A lathe chuck is to be held in a 5C collet spindle by this part. Measure from its tail.

The spindle asks for a 31.45 mm x 1.27 thread over the first 20 mm, a 31.75 mm bearing band from 22.7 to 36.6, and a cone of 10° a side that reaches 37.3 mm diameter at 83.3. The keyway is 3.2 mm wide, with its floor at 14.2 mm radius, and ends at 52.

In front, the chuck's plate starts at 92. It has a press seat of 37.26 mm, 15 mm deep, and four M4 screws on a 29 mm circle that reach 8 mm into the shank's end. One of them lines up with the keyway.

The drawtube pulls with 8 kN. Cutting adds 500 N sideways, 93 mm in front of the cone's large end. Bars of 16 mm must pass through. Expect coolant and frequent mounting; 400 are needed a year.

Repeated mounting wears the cone and band, so the shank is case-hardened 16MnCr5, turned from bar, ground where it seats, and blackened. The threads stay soft, to avoid brittle crests.

A 19 mm bore clears the bar and leaves 4.7 mm of wall under the keyway. At the 29.7 mm thread undercut, 8 kN gives about 20 N/mm². Cutting bends the section at the cone's large end by 500 x 93 / 4,750 = 10 N/mm², so strength isn't the limit.

Between band and cone the diameter drops to 31.3 mm. The shank then touches the spindle's bore only at its two ground seats. The keyway runs out on a 20 mm radius, as the cutter leaves it. Beyond the cone the 37.3 mm cylinder continues to 107 mm and fills the press seat, with a 0.5 mm lead-in over its last 2 mm. The M4 holes have 10 mm of thread and are drilled to 12.5.

The model, in build123d:

```python
"""Shank."""

from math import radians, sqrt, tan
from build123d import *

EDGE = 0.5
PLATE_T = 13
SEAT_Z = 2
SHANK_L, SHANK_D, HEAD_D, CONE_ANGLE, CONE_TOP = 92, 31.75, 37.3, 10, 83.3
DRAW_D = 31.45
DRAW_L = 22.7
UNDERCUT_D, UNDERCUT_W = 29.7, 2
BAND_TOP, RELIEF_D, CONE_FOOT = 36.6, 31.3, 70.7
KEYWAY_W, KEYWAY_L, KEYWAY_FLOOR, KEYWAY_R, KEYWAY_ANGLE = 3.2, 52, 14.2, 20, 88
KEYWAY_END = KEYWAY_L - sqrt(KEYWAY_R**2 - (KEYWAY_R + KEYWAY_FLOOR - RELIEF_D / 2)**2)  # where its run-out begins
SHANK_BORE = 19
SHANK_TOP = SHANK_L + PLATE_T + SEAT_Z
COVER_M = 4
LOCK_CIRCLE = 29
LOCK_ANGLES = range(KEYWAY_ANGLE, 360, 90)
M4_CORE = 3.3
M4_THREAD_L = 10
M4_DRILL_L = 12.5
DOWN = (Align.CENTER, Align.CENTER, Align.MAX)


def tapped_m4():
    """A blind M4 hole, down from z = 0."""
    with BuildPart() as hole:
        Cylinder(COVER_M / 2, M4_THREAD_L, align=DOWN)
        Cylinder(M4_CORE / 2, M4_DRILL_L, align=DOWN)
    return hole.part


def shank_profile():
    """Radius and length from the tail: thread, bearing band, relief, cone, head and the spigot's lead-in."""
    thread, root, band, head = DRAW_D / 2, UNDERCUT_D / 2, SHANK_D / 2, HEAD_D / 2
    foot = head - (CONE_TOP - CONE_FOOT) * tan(radians(CONE_ANGLE))
    return [(thread - 1, 0), (thread, 1), (thread, DRAW_L - UNDERCUT_W - 1), (root, DRAW_L - UNDERCUT_W), (root, DRAW_L),
            (band, DRAW_L), (band, BAND_TOP), (RELIEF_D / 2, BAND_TOP), (RELIEF_D / 2, CONE_FOOT),
            (foot, CONE_FOOT), (head, CONE_TOP), (head, SHANK_TOP - 2), (head - EDGE, SHANK_TOP)]


hole = tapped_m4()
with BuildPart() as shank:
    with BuildSketch(Plane.XZ):
        Polygon((SHANK_BORE / 2, EDGE), (SHANK_BORE / 2 + EDGE, 0), *shank_profile(), (SHANK_BORE / 2, SHANK_TOP), align=None)
    revolve()
    with BuildSketch(Plane.XZ):
        with Locations((KEYWAY_FLOOR + KEYWAY_R, 0)):
            SlotCenterToCenter(2 * KEYWAY_END, 2 * KEYWAY_R, rotation=90)
    extrude(amount=KEYWAY_W / 2, both=True, mode=Mode.SUBTRACT)
    with Locations((0, 0, SHANK_TOP)), PolarLocations(LOCK_CIRCLE / 2, len(LOCK_ANGLES)):
        add(hole, mode=Mode.SUBTRACT)

result = shank.part
```
